End piece of a 10 mm motor: it carries the rear bearing, a sensor board and the rear cap. Positions run rearward from the shell's end face; "up" is the socket side, at 90°, and angles run anticlockwise seen from the rear.

- Shell: stainless, 10 mm outside, 9 mm bore for 2.2 mm; joined for life.
- Board: 8 mm across, 0.8 thick, rear face at 0.1, with a tongue 5.4 wide reaching 4.4 up. Solder joints stand behind it.
- Winding's collar: plastic, 8.15 mm outside, from 2.7 to 0.7 ahead of the shell's end face, against the board's front; glued into the bell.
- Socket on the tongue: 4.8 wide, up to 1.1, reaching down to 1.3 above the axis, plugged from above.
- Flexible strip: 2.8 × 0.1, running rearward 2.95 below the axis.
- Bearing: 4 mm outside, 1.2 long, rear face at 2.8, pressed forward by 0.8 N. Its inner ring is 2.25 across.
- Cap: starts at 1.2; its seat is 8.45 mm, 1.8 deep, with a flat 3.7 up.
- Spacer: stands at 2.8 on two pegs, 0.7 × 0.7, radius 2.85, at 135° and 315°.
- 3,000 a year.

Most of the interfaces are round and share one axis, so the bell is turned, from both ends, and then milled. It is 304, to weld to the stainless shell.

An 8.97 mm spigot, 2 mm long, enters the shell. A 10 mm flange fills the 1.2 mm up to the cap, and an 8.25 mm pilot with a flat 3.6 mm up keys the cap.

In front, an 8.2 mm bore takes the winding's collar with 0.05 mm of play and ends in a ledge that stops the board at 0.1 mm. A further 0.6 mm of depth at 7.5 mm diameter clears the solder. The bearing sits in a 4 mm seat at the rear, against a web with a 3.2 mm hole that stays clear of the inner ring.

A notch 5.6 mm wide keys the board's tongue and opens the socket upward. It thins the web there to 0.35 mm, enough for 0.8 N. A 3.2 × 1 mm slot passes the strip, and two 0.8 mm holes, 0.9 deep, take the spacer's pegs.

The model, in CadQuery:

```python
"""Rear bell. z runs rearward from the spigot's front end, so the shell's end face is at z = 2; y is up."""

import math
import cadquery as cq

BODY_D = 10
REAR_FLANGE_L = 1.2
SEAM = 0.05  # edge break on both sides of each seam
NOTCH_W = 5.6
BOND = 0.03
LEAD_IN = 0.3
JOINT_D = 9
SPIGOT_L = 2
BEARING_D = 4
BEARING_L = 1.2
BELL_HOLE_D = 3.2
HALL_BOARD_D = 8
LEDGE_Z, SOLDER_ROOM_D, SOLDER_ROOM_L = 2.1, 7.5, 0.6  # the Hall board's ledge sets the motor socket midway between the shell's end and the cap
NOTCH_Y, NOTCH_R, NOTCH_L = 0.5, 0.75, 3.25
PILOT_D, PILOT_L, KEY_Y = 8.25, 1.6, 3.6
LINK_Y = -2.95
LINK_SLOT_L, LINK_SLOT_W = 3.2, 1
PEG_R = 2.85
PEG_ANGLES = (135, 315)
PEG_HOLE = 0.8
PEG_HOLE_L = 0.9
REAR_BELL_L = SPIGOT_L + REAR_FLANGE_L + PILOT_L
SPIGOT_D = JOINT_D - BOND
REAR_BELL_OUTSIDE = [(SPIGOT_D, SPIGOT_L, 0.2, 0), (BODY_D, REAR_FLANGE_L, SEAM, SEAM), (PILOT_D, PILOT_L, 0, LEAD_IN)]
REAR_BELL_INSIDE = [(HALL_BOARD_D + 0.2, LEDGE_Z, 0.1, 0), (SOLDER_ROOM_D, SOLDER_ROOM_L, 0, 0),
                    (BELL_HOLE_D, REAR_BELL_L - LEDGE_Z - SOLDER_ROOM_L - BEARING_L, 0, 0), (BEARING_D, BEARING_L, 0, 0.1)]


def contour(steps, bore=False):
    """The corners (diameter, z) along a table of steps. A chamfer narrows a shaft and widens a bore."""
    corners, z, way = [], 0, 2 if bore else -2
    for d, length, front, rear in steps:
        corners += [(d + way * front, z), (d, z + front)] if front else [(d, z)]
        z += length
        corners += [(d, z - rear), (d + way * rear, z)] if rear else [(d, z)]
    return [b for a, b in zip([None] + corners, corners) if not a or math.dist(a, b) > 1e-6]


def half_section(outside, inside):
    """What is revolved about z to give a turned piece."""
    corners = contour(outside) + contour(inside, bore=True)[::-1]
    return cq.Workplane("XZ").polyline([(d / 2, z) for d, z in corners]).close()


def polar(r, angle):
    return r * math.cos(math.radians(angle)), r * math.sin(math.radians(angle))


bell = half_section(REAR_BELL_OUTSIDE, REAR_BELL_INSIDE).revolve(360, (0, 0, 0), (0, 1, 0))

# The notch keys the Hall board and opens the motor socket.
notch = (
    cq.Workplane("XY", origin=(0, NOTCH_Y, 0))
    .box(NOTCH_W, BODY_D, NOTCH_L, centered=(True, False, False))
    .edges("|Z")
    .fillet(NOTCH_R)
)

# The flat keys the cap.
flat = (
    cq.Workplane("XY", origin=(0, KEY_Y, REAR_BELL_L - PILOT_L))
    .box(NOTCH_W, BODY_D, PILOT_L, centered=(True, False, False))
)

# The slot passes the link strip.
link_slot = (
    cq.Workplane("XY", origin=(0, LINK_Y, 0))
    .slot2D(LINK_SLOT_L, LINK_SLOT_W)
    .extrude(REAR_BELL_L)
)

# Two holes take the board spacer's pegs.
peg_holes = (
    cq.Workplane("XY", origin=(0, 0, REAR_BELL_L))
    .pushPoints([polar(PEG_R, angle) for angle in PEG_ANGLES])
    .circle(PEG_HOLE / 2)
    .extrude(-PEG_HOLE_L)
)

result = bell.cut(notch).cut(flat).cut(link_slot).cut(peg_holes)
```
